This housing joins a welding robot's third and fourth axes. Origin on the third axis, which runs along y; x forward, z up.

- Third reducer at y = −45: pilot 112, twelve M5 on 123; peak 610 N m. Motor at y = 14: pilot 70, four M6 on 90.
- Fourth axis along x at z = 150. Reducer at x = 114: pilot 64, twelve M4 on 102. Forearm bearing, 135 outside, at x = 139 to 151: 400 N m tilting. Its clamp ring, 156 across, takes twelve M4 on 146.
- Drive shaft's tail bearing, 55 outside, at x = −46 to −36; belt behind it.
- Belt motor, 60 square and 110 long: its body runs forward from x = −46 at y = 80, its shaft to the rear. Its plugs need access.
- Wire feeder on top: four M8 at x = −38 and 102, y = −20 and 40, z = 215; 150 N.
- Two M20 stop pins, radius 84, at 23° and 105°.
- Cable conduit enters at x = 30, z = 183, y = −92.
- The third motor's two cables leave below by M16 glands at x = −8, y = 40 and 68, z = 89. The wrist's leave to the rear by two connectors at x = −46, y = −31: M20 at z = 119, M16 at z = 181.
- Spatter; 400 a year.

Two crossing drives, a motor and a cable run share this housing, so it is a cored box rather than a solid block. A356 keeps the moving mass down, and sand casting suits 400 a year. It is parted on y = 0, with 9 mm walls.

Two bulkheads carry the fourth axis. The front one is 20 mm thick and holds the reducer. The rear one, 16 mm, holds the tail bearing and the belt motor's plate. The 135, 64 and 55 mm bores are finished in one set-up, because shaft and forearm share that line. The 135 seat is 14 mm deep for a 12 mm bearing, so the clamp ring can enter and centre itself.

The belt motor goes in from behind through a 68 × 63 mm window. A second window, 56 × 54 mm on the far side, reaches its plugs. The belt's pocket is open to the rear, so the belt can be changed under a cover. Thick bosses inside back the cable glands' threads.

CAD program (CadQuery, mm):

```python
"""Elbow housing."""

import cadquery as cq
import math

ELBOW_RISE = 150
LEAD = 0.5  # chamfer on spigots and at the mouths of seats
PITCH = {3: 0.5, 4: 0.7, 5: 0.8, 6: 1, 8: 1.25, 10: 1.5, 12: 1.75, 16: 1.5, 20: 1.5, 24: 1.5, 30: 1.5, 42: 1.5}  # from M16 they are fine threads
DRILL_POINT = 140
MARK_WIDE = 6  # zero marks: a pair of slots across each axis, which a 6 mm blade enters only at zero
SERVO_80_PILOT, SERVO_80_CIRCLE = 70, 90
SERVO_60_SQUARE = 60
CYCLOID_3_PILOT, CYCLOID_3_CIRCLE, CYCLOID_3_COUNT, CYCLOID_3_MOTOR_GAP = 112, 123, 12, 59
WAVE_4_CIRCLE, WAVE_4_COUNT, WAVE_4_PILOT, WAVE_4_PILOT_LONG = 102, 12, 64, 10
BEARING_6907 = (35, 55, 10)
CROSSED_ROLLER = (110, 135, 12)  # carries the forearm alone: 1470 N m static, against 400 at J3's peak torque
REDUCER_FACE = -45
J3_MOTOR_Y = REDUCER_FACE + CYCLOID_3_MOTOR_GAP
J3_PIN_STUD = 20
PIN_SEAT = -38
PIN_STUD = 34
PIN_COLLAR = 3
J3_STOP_R = 84
J3_STOP_ANGLES = (23, 105)
GLAND_PITCH = 50
GRIP_FLANGE = 44
GRIP_LONG = 8
ELBOW_BOSS_R, ELBOW_BACK, BARREL_R, BARREL_X, ELBOW_FRONT = 80, -79, 78, 116, 153
ELBOW_ROWS = [(-83, -70, 63, -62, 130, (6, 3.5)), (10, -70, 65, -62, 130, (6, 3.5)), (66, -72, 68, -65, 129, (5, 3)),
              (104, -73, 72, -71, 98, (2.7, 2.3)), (134, -73, 73, -73, 74, (2, 2))]  # x, above, below, near, far, fullness
ELBOW_WALL, BULKHEAD, FRONT_WALL, J4_SEAT = 9, (-46, -30), 94, 114
ROLLER_X, ROLLER_SHOULDERS, RING_CIRCLES = 139, (117, 128), (102, 146)  # J4's bearing; inner and outer shoulder, and the screws of their clamp rings
BELT_ROOM = (-50, 118, 50, 22)  # behind the rear cover: y from and to, half height, corner
J3_PAD = 116
SIDE_BOSS_AT, SIDE_BOSS, SIDE_BOSS_Y, SIDE_RECESS, SIDE_FLOOR, SIDE_TURN = (30, 183), 80, -100, 68, -92, 12
SPACER_AT = [(x, y) for x in (-38, 102) for y in (-20, 40)]
SPACER_SEAT = 215
SERVICE_AT, SERVICE_Y, SERVICE_WINDOW, SERVICE_COVER, SERVICE_PITCH = (42, ELBOW_RISE), 130, (56, 54), (84, 80), (70, 66)  # over the J4 motor's plugs
ELBOW_RIB = [(66, 149), (126, 165, 3), (124, 175, 3), (66, 162)]
J4_CENTRES = 80
BELT_FROM_MOTOR = 18
PLATE_SLOTS = [(x, y) for x in (-19, 19) for y in (-37.5, 37.5)]


def top(z, x=0, y=0):
    return cq.Plane((x, y, z), (1, 0, 0), (0, 0, 1))


def under(z, x=0, y=0):
    return cq.Plane((x, y, z), (1, 0, 0), (0, 0, -1))


def near(y, x=0, z=0):
    return cq.Plane((x, y, z), (1, 0, 0), (0, -1, 0))


def far(y, x=0, z=0):
    return cq.Plane((x, y, z), (1, 0, 0), (0, 1, 0))


def front(x, y=0, z=0):
    return cq.Plane((x, y, z), (0, 1, 0), (1, 0, 0))


def back(x, y=0, z=0):
    return cq.Plane((x, y, z), (0, 1, 0), (-1, 0, 0))


def polar(r, angle, x=0, y=0):
    return x + r * math.cos(math.radians(angle)), y + r * math.sin(math.radians(angle))


def circle_of(d, count, start=0):
    return [polar(d / 2, start + 360 * k / count) for k in range(count)]


def corners_of(a, b=None):
    return [(i * a, j * (b or a)) for i in (-1, 1) for j in (-1, 1)]


def flipped(points):
    """The same points as seen from the other side."""
    return [(x, -y) for x, y in points]


def outline(points):
    """A sketch through (x, y) corners; a third number rounds that corner."""
    wire = cq.Wire.makePolygon([cq.Vector(p[0], p[1], 0) for p in points], close=True)
    for x, y, r in [p for p in points if len(p) > 2]:
        corner = min(wire.Vertices(), key=lambda v: (v.Center() - cq.Vector(x, y, 0)).Length)
        wire = wire.fillet2D(r, [corner])
    return cq.Sketch().face(wire)


def centred(long, wide, r=0, x=0, y=0):
    sketch = cq.Sketch().push([(x, y)]).rect(long, wide).reset()
    return sketch.vertices().fillet(r).reset() if r else sketch


def disc(d, x=0, y=0):
    return cq.Sketch().push([(x, y)]).circle(d / 2).reset()


def pad(sketch, plane, high, draft=0):
    return cq.Workplane(plane).placeSketch(sketch).extrude(high, taper=draft)


def drafted(sketch, up, down, draft=1.5, edge=0):
    """A cast form that narrows both ways from its parting plane, y = 0, with rounded edges at its ends."""
    form = pad(sketch, near(0), up, draft).union(pad(sketch, near(0), down, draft).mirror("XZ"))
    return form.faces("<Y or >Y").edges().fillet(edge) if edge else form


def turned(profile, plane=top(0)):
    """Revolves (radius, height) corners about the plane's normal."""
    upright = cq.Plane(plane.origin, plane.xDir, plane.yDir * -1)
    return cq.Workplane(upright).placeSketch(outline(profile)).revolve(360, (0, 0, 0), (0, 1, 0))


def repeated(profile, plane, points):
    """The turned profile at each of the plane's points."""
    tool = turned(profile).val()
    return cq.Workplane(plane).pushPoints(points).eachpoint(lambda place: tool.moved(place), True)


def bore(plane, d, deep, lead=LEAD):
    r = d / 2
    return turned([(0, -deep), (r, -deep), *([(r, -lead), (r + lead, 0)] if lead else [(r, 0)]), (0, 0)], plane)


def drill(plane, points, d, deep, size, thread, recess=None):
    r = d / 2
    profile = [(0, -deep - r / math.tan(math.radians(DRILL_POINT / 2))), (r, -deep)]
    profile += [(r, -thread), (size / 2, -thread), (size / 2, 0)]
    profile += [(recess[0] / 2, 0), (recess[0] / 2, recess[1]), (0, recess[1])] if recess else [(0, 0)]
    return repeated(profile, plane, points)


def tapped(plane, points, size, thread, recess=None):
    """Threads from the plane down; the tap drill goes three pitches deeper. recess: (diameter, height) cleared above the plane."""
    return drill(plane, points, round(size - PITCH[size] + 0.01, 1), thread + 3 * PITCH[size], size, thread, recess)


def outward(plane, r, angle):
    """The same plane from a point at this radius, with x along the radius."""
    return cq.Plane(plane.toWorldCoords(polar(r, angle)), plane.rotated((0, 0, angle)).xDir, plane.zDir)


def notch(plane, long, deep, wide=MARK_WIDE):
    """A slot along the plane's x, which runs out over an edge."""
    return cq.Workplane(plane).workplane(offset=-deep).center(long / 2, 0).slot2D(long + wide, wide).extrude(deep + 1)


def section(x, y0, y1, z0, z1, above, below, slope):
    """A full oval across X at x, widest at z = 0, whose halves lean in by the draft. Fullness 2 is an ellipse, 6 nearly square."""
    y, half, edges = (y0 + y1) / 2, (y1 - y0) / 2, []
    for high, power in ((z1, above), (z0, below)):
        lean = slope * abs(high)
        turns = [k * math.pi / 400 for k in range(401)]
        rise = [abs(math.sin(t)) ** (2 / power) if 0 < k < 400 else 0 for k, t in enumerate(turns)]
        fine = [cq.Vector(x, y + (half - lean * r) * math.copysign(abs(math.cos(t)) ** (2 / power), math.cos(t)), high * r) for t, r in zip(turns, rise)]
        run = [0]
        for a, b in zip(fine, fine[1:]):
            run.append(run[-1] + (b - a).Length)
        points = [fine[0]]
        for k in range(1, 12):
            s = run[-1] * k / 12
            i = sum(length <= s for length in run) - 1
            points.append(fine[i] + (fine[i + 1] - fine[i]) * ((s - run[i]) / (run[i + 1] - run[i])))
        points.append(fine[-1])
        ways = [cq.Vector(0, -lean, way * high).normalized() * (run[-1] / 12) for way in (1, -1)]
        edges.append(cq.Edge.makeSpline(points, tangents=ways, parameters=[float(k) for k in range(13)], scale=False))
    return cq.Wire.assembleEdges(edges)


def even(rows, count=14):
    """Rows at even steps, on curves that pass through the given ones without overshoot."""
    steps = [b[0] - a[0] for a, b in zip(rows, rows[1:])]
    rates = [[(v - u) / h for u, v in zip(a, b)] for a, b, h in zip(rows, rows[1:], steps)]
    slopes = [rates[0], *([2 * p * q / (p + q) if p * q > 0 else 0 for p, q in zip(a, b)] for a, b in zip(rates, rates[1:])), rates[-1]]
    out = []
    for i in range(count):
        s, k = i * sum(steps) / (count - 1), 0
        while k < len(steps) - 1 and s > steps[k]:
            s, k = s - steps[k], k + 1
        t, h = s / steps[k], steps[k]
        out.append([(1 + 2 * t) * (1 - t) ** 2 * a + t * (1 - t) ** 2 * h * p + t * t * (3 - 2 * t) * b + t * t * (t - 1) * h * q
                    for a, b, p, q in zip(rows[k], rows[k + 1], slopes[k], slopes[k + 1])])
    return out


def flowing(rows, at, wall=0, draft=1.5):
    """A smooth cast body along the plane's X through rows (x, y0, y1, z0, z1, fullness), parted on the plane; with wall, the room in it."""
    rows = [(x, y0 + wall, y1 - wall, z0 + wall, z1 - wall, *n) for x, y0, y1, z0, z1, n in rows]
    place = cq.Location(at)
    return cq.Workplane(obj=cq.Solid.makeLoft([section(*row, math.tan(math.radians(draft))).moved(place) for row in even(rows)]))


J3_FACE, J3_BACK = near(REDUCER_FACE), far(J3_MOTOR_Y)
J3_CASE_SEAT = bore(J3_FACE, CYCLOID_3_PILOT, CYCLOID_3_MOTOR_GAP - 18, 1)
J3_MOTOR_SEAT = bore(J3_BACK, SERVO_80_PILOT, 19)
J3_CASE_SCREWS = tapped(J3_FACE, circle_of(CYCLOID_3_CIRCLE, CYCLOID_3_COUNT, 180 / CYCLOID_3_COUNT), 5, 12)
J3_MOTOR_SCREWS = tapped(J3_BACK, circle_of(SERVO_80_CIRCLE, 4, 45), 6, 10)
J3_BUFFERS = tapped(near(PIN_SEAT), [polar(J3_STOP_R, a) for a in J3_STOP_ANGLES], J3_PIN_STUD, PIN_STUD + 2, (J3_PIN_STUD + 2 * PIN_COLLAR + 3, 12))
J3_GREASE = drill(under(-110, -30, -11), [(0, 0)], 8.5, 69, 10, 12, (16, 8))
ELBOW_NOSE, ELBOW_REAR = front(ELBOW_FRONT, 0, ELBOW_RISE), back(ELBOW_BACK, 0, ELBOW_RISE)
J4_FLOOR, BELT_WALL = front(J4_SEAT, 0, ELBOW_RISE), back(BULKHEAD[0], 0, ELBOW_RISE)
J4_BEARING_SEAT = bore(ELBOW_NOSE, CROSSED_ROLLER[1], ELBOW_FRONT - ROLLER_X)
J4_RING_SCREWS = tapped(ELBOW_NOSE, circle_of(RING_CIRCLES[1], 12, 15), 4, 11)
J4_ROOM = bore(ELBOW_NOSE, ROLLER_SHOULDERS[1], ELBOW_FRONT - J4_SEAT, 0)
J4_PILOT_DEEP = WAVE_4_PILOT_LONG + 2
J4_PILOT = bore(J4_FLOOR, WAVE_4_PILOT, J4_PILOT_DEEP)
J4_CASE_SCREWS = tapped(J4_FLOOR, circle_of(WAVE_4_CIRCLE, WAVE_4_COUNT, 180 / WAVE_4_COUNT), 4, 9)
J4_TAIL_SEAT = bore(BELT_WALL, BEARING_6907[1], BULKHEAD[1] - BULKHEAD[0])  # bored in line with the pilot; the bearing's outer ring floats in it
J4_GUARD_SEAT = bore(front(J4_SEAT - J4_PILOT_DEEP, 0, ELBOW_RISE), BEARING_6907[1], J4_SEAT - J4_PILOT_DEEP - FRONT_WALL)
J4_MOTOR_WINDOW = centred(SERVO_60_SQUARE + 8, SERVO_60_SQUARE + 3, 6, J4_CENTRES)
J4_CABLE_HOLES = [drill(BELT_WALL, [(-31, way * 31)], d - 1.5, 17, d, 16) for way, d in ((1, 20), (-1, 16))]  # for the wrist's power and signal connectors
J4_ACCESS = tapped(top(SPACER_SEAT), [(BULKHEAD[0] - BELT_FROM_MOTOR + 9, 0)], 10, SPACER_SEAT - ELBOW_RISE - BELT_ROOM[2], (16, 12))  # to the pulley's set screw
J4_MARK = notch(outward(ELBOW_NOSE, BARREL_R - 2, 0), 6, 8)
J3_MARK = notch(outward(J3_FACE, ELBOW_BOSS_R - 6, -90), 12, 4)
SERVICE_FACE, SERVICE_OPENING = far(SERVICE_Y, *SERVICE_AT), centred(*SERVICE_WINDOW, 10)
SERVICE_SCREWS = tapped(SERVICE_FACE, corners_of(SERVICE_PITCH[0] / 2, SERVICE_PITCH[1] / 2), 4, 8)
J4_PLATE_SCREWS = tapped(BELT_WALL, [(J4_CENTRES + x, y) for x, y in PLATE_SLOTS], 5, 9)
BELT_POCKET = centred(BELT_ROOM[1] - BELT_ROOM[0], 2 * BELT_ROOM[2], BELT_ROOM[3], (BELT_ROOM[0] + BELT_ROOM[1]) / 2)
ELBOW_COVER_POINTS = [(-48, -47), (55, -58), (124, 0), (80, 55), (0, 55), (-55, 24)]
ELBOW_COVER_SCREWS = tapped(ELBOW_REAR, ELBOW_COVER_POINTS, 4, 9)
SIDE_FACE = near(SIDE_FLOOR, *SIDE_BOSS_AT).rotated((0, 0, -90 - SIDE_TURN))
SIDE_POCKET = centred(SIDE_RECESS, SIDE_RECESS, 7, *SIDE_BOSS_AT)
SIDE_SCREWS = tapped(SIDE_FACE, corners_of(GLAND_PITCH / 2), 4, 9)
SIDE_GRIP_SEAT = bore(SIDE_FACE, GRIP_FLANGE, GRIP_LONG)
ELBOW_SPACERS = tapped(top(SPACER_SEAT), SPACER_AT, 8, 16, (22, 12))
ELBOW_GLANDS = (under(ELBOW_RISE - 61), flipped([(-8, 40), (-8, 68)]), 16, 12)  # plane, points, size, thread
ELBOW_BLANKS = (near(-55), [(80, 117), (44, 122)], 20, 12)  # spare cable entries
ELBOW_PORTS = [tapped(near(-39), [(77, 82)], 16, 10, (21, 17)), tapped(near(-39), [(44, 86)], 10, 10, (15, 17)), drill(near(-57), [(127, 197)], 5, 20, 6, 12, (11, 13))]  # two spare; the vent of J4
ELBOW_AXIS = far(0, 0, ELBOW_RISE)
ELBOW_WEB = outline([(-76, 0), (0, -60), (78, -10, 30), (121, 78), (121, 120), (-76, 120)])
ELBOW_EAR = outline([(-60, -20), (-79, -30), (-80, -72, 6), (-62, -98, 6), (-42, -110, 3), (10, -116, 4), (22, -60)])


def elbow_skin():
    """The casting's outside, parted on y = 0, with stock on the rear face and the service cover's pad."""
    barrel = [(0, BARREL_X), (BARREL_R - 6, BARREL_X), (BARREL_R, BARREL_X + 2, 3), (BARREL_R, ELBOW_FRONT), (0, ELBOW_FRONT)]
    return (
        flowing(ELBOW_ROWS, ELBOW_AXIS)
        .union(turned(barrel, front(0, 0, ELBOW_RISE)))
        .union(drafted(ELBOW_WEB, -REDUCER_FACE - 4, J3_MOTOR_Y - 4, 2, 3))
        .union(drafted(disc(2 * ELBOW_BOSS_R), -REDUCER_FACE, J3_MOTOR_Y - 2))
        .union(pad(disc(J3_PAD), far(J3_MOTOR_Y - 2), 2, 10))
        .union(drafted(ELBOW_EAR, 24, 8, 2))
        .union(drafted(centred(SIDE_BOSS + 4, SIDE_BOSS + 4, 12, *SIDE_BOSS_AT), -SIDE_BOSS_Y, 6, 1))
        .union(drafted(centred(26, 30, 7, 138, ELBOW_RISE + 8), BARREL_R + 3, 6, 1.5))  # label pad
        .union(drafted(outline(ELBOW_RIB), BARREL_R - 2, 6, 1))
        .union(drafted(centred(SERVICE_COVER[0] + 6, SERVICE_COVER[1] + 6, 10, *SERVICE_AT), 6, SERVICE_Y + 3, 1))
    )


def elbow_room():
    """The room round the J4 motor and shaft between two bulkheads, and the conduit's way in.."""
    room = (
        flowing(ELBOW_ROWS, ELBOW_AXIS, ELBOW_WALL)
        .intersect(pad(centred(300, 200), front(BULKHEAD[1], 0, ELBOW_RISE), FRONT_WALL - BULKHEAD[1]))
        .union(pad(disc(40, *SIDE_BOSS_AT), near(-30), -SIDE_BOSS_Y - 26))
        .union(pad(SERVICE_OPENING, far(SERVICE_Y - 40, *SERVICE_AT), 47))
    )
    for plane, points, size, thread in (ELBOW_GLANDS, ELBOW_BLANKS):
        r = size / 2 + 7
        wide = r + 30 * math.tan(math.radians(8))
        room = room.cut(repeated([(0, -thread), (r, -thread), (wide, 30 - thread), (0, 30 - thread)], plane, points))  # bosses for their threads
    return room


elbow = (
    elbow_skin()
    .cut(elbow_room())
    .cut(pad(centred(300, 200), ELBOW_REAR, 10))
    .cut(pad(centred(300, 200), SERVICE_FACE, 10))
    .cut(pad(BELT_POCKET, ELBOW_REAR, ELBOW_BACK - BULKHEAD[0]))
    .cut(pad(J4_MOTOR_WINDOW, BELT_WALL, BULKHEAD[0] - BULKHEAD[1] - 1))
    .cut(pad(SIDE_POCKET, near(SIDE_FLOOR), 12))
)
for seat in (SIDE_GRIP_SEAT, J3_CASE_SEAT, J3_MOTOR_SEAT, J4_BEARING_SEAT, J4_ROOM, J4_PILOT, J4_GUARD_SEAT, J4_TAIL_SEAT):
    elbow = elbow.cut(seat)
for holes in (J3_CASE_SCREWS, J3_MOTOR_SCREWS, J3_BUFFERS, J3_GREASE, J4_CASE_SCREWS, J4_RING_SCREWS, *J4_CABLE_HOLES, J4_ACCESS, J4_PLATE_SCREWS, ELBOW_COVER_SCREWS, SERVICE_SCREWS,
              SIDE_SCREWS, ELBOW_SPACERS, tapped(*ELBOW_GLANDS, (25, 7)), tapped(*ELBOW_BLANKS, (28, 16)), *ELBOW_PORTS):
    elbow = elbow.cut(holes)
elbow = elbow.cut(J3_MARK).cut(J4_MARK)

result = elbow
```
